A robot's laser scanner has to stand level at a fixed height between its two front castors. From the top of the bottom plate at mid-width, with y = 0 at the wheel axle and -y forward, the scanner's base lies at z = 59, centred on y = -205. It measures 60 x 60 mm, weighs 0.25 kg and has M3 threads on a 44 mm square in its underside. Behind it a light sheet-metal roof is screwed down at the same height with M4 screws at x = ±25, y = -146. The bottom plate offers M5 threads at x = ±56, y = -220 and -150, and the castors' openings begin 83 mm from mid-width. 2,000 a year, indoors, with some damp.

The load is small, so position and stiffness decide. A hat section folded from one strip of 3 mm steel gives a level top on two upright webs, with feet that reach the given threads. Laser cutting places all the holes in one setting, and four bends finish the shape. Zinc keeps damp off.

The top is 84 mm wide, which leaves the 60 mm scanner a margin on both sides. The feet end 66 mm from mid-width, 17 mm short of the castors' openings. At 100 mm long, the hat carries the scanner and still has room behind it for the roof's screws. Those M4 threads are cut straight into the sheet, where 3 mm gives four turns, enough for a light cover.

The scanner's screws come from below, so it is mounted on the bench before the hat goes onto the plate.

CAD program (FreeCAD, mm):

```python
"""Lidar plate. A hat section between the front castors; its feet are at z = 0."""

import FreeCAD as App
import Part
from FreeCAD import Vector

SKIRT_Z = 26
PLATE_T = 6
SHEET_T = 3
PLATE_TOP = SKIRT_Z + PLATE_T
LIDAR_Y = -205
LIDAR_Z = 91
LIDAR_PITCH = 44
LIDAR_PLATE, LIDAR_PLATE_Y, LIDAR_PLATE_SCREW = (84, 100), -185, (56, 35)
ROOF_SCREW = (25, -146)
CLEAR = {3: 3.4, 4: 4.5, 5: 5.5, 6: 6.6}
SIDES = (1, -1)


def four(x, y):
    return [(sx * x, sy * y) for sy in (-1, 1) for sx in SIDES]


def round_bends(shape, places, radius):
    """Round the edges along y that lie at (+-x, z)."""
    edges = [
        e for e in shape.Edges
        if e.BoundBox.YLength > LIDAR_PLATE[1] - 1
        and any(abs(abs(e.CenterOfMass.x) - x) < 0.01 and abs(e.CenterOfMass.z - z) < 0.01 for x, z in places)
    ]
    return shape.makeFillet(radius, edges)


LIDAR_PLATE_SCREWS = [(x, LIDAR_PLATE_Y + y) for x, y in four(*LIDAR_PLATE_SCREW)]
ROOF_SCREWS = [(s * ROOF_SCREW[0], ROOF_SCREW[1]) for s in SIDES]
LIDAR_HOLES = four(LIDAR_PITCH / 2, LIDAR_PITCH / 2)

high, web, foot = LIDAR_Z - SHEET_T - PLATE_TOP, LIDAR_PLATE[0] / 2 - SHEET_T, LIDAR_PLATE_SCREW[0] + 10
outer, top = web + SHEET_T, high + SHEET_T

section = [
    (-foot, 0), (-web, 0), (-web, high), (web, high), (web, 0), (foot, 0),
    (foot, SHEET_T), (outer, SHEET_T), (outer, top), (-outer, top), (-outer, SHEET_T), (-foot, SHEET_T),
]
front = LIDAR_PLATE_Y - LIDAR_PLATE[1] / 2
points = [Vector(x, front, z) for x, z in section]
plate = Part.Face(Part.makePolygon(points + points[:1])).extrude(Vector(0, LIDAR_PLATE[1], 0))

# the inside radius of each bend is one thickness
plate = round_bends(plate, [(web, high), (outer, SHEET_T)], SHEET_T)
plate = round_bends(plate, [(web, 0), (outer, top)], 2 * SHEET_T)

corners = [e for e in plate.Edges if abs(e.CenterOfMass.x) > foot - 1 and e.BoundBox.ZLength > SHEET_T / 2]
plate = plate.makeFillet(5, corners)

holes = []
for d, places in ((6, LIDAR_PLATE_SCREWS), (CLEAR[3], [(x, LIDAR_Y + y) for x, y in LIDAR_HOLES]), (4, ROOF_SCREWS)):  # the last are M4
    for x, y in places:
        holes.append(Part.makeCylinder(d / 2, top + 2, Vector(x, y, -1)))

result = plate.cut(holes)
Part.show(result)
```
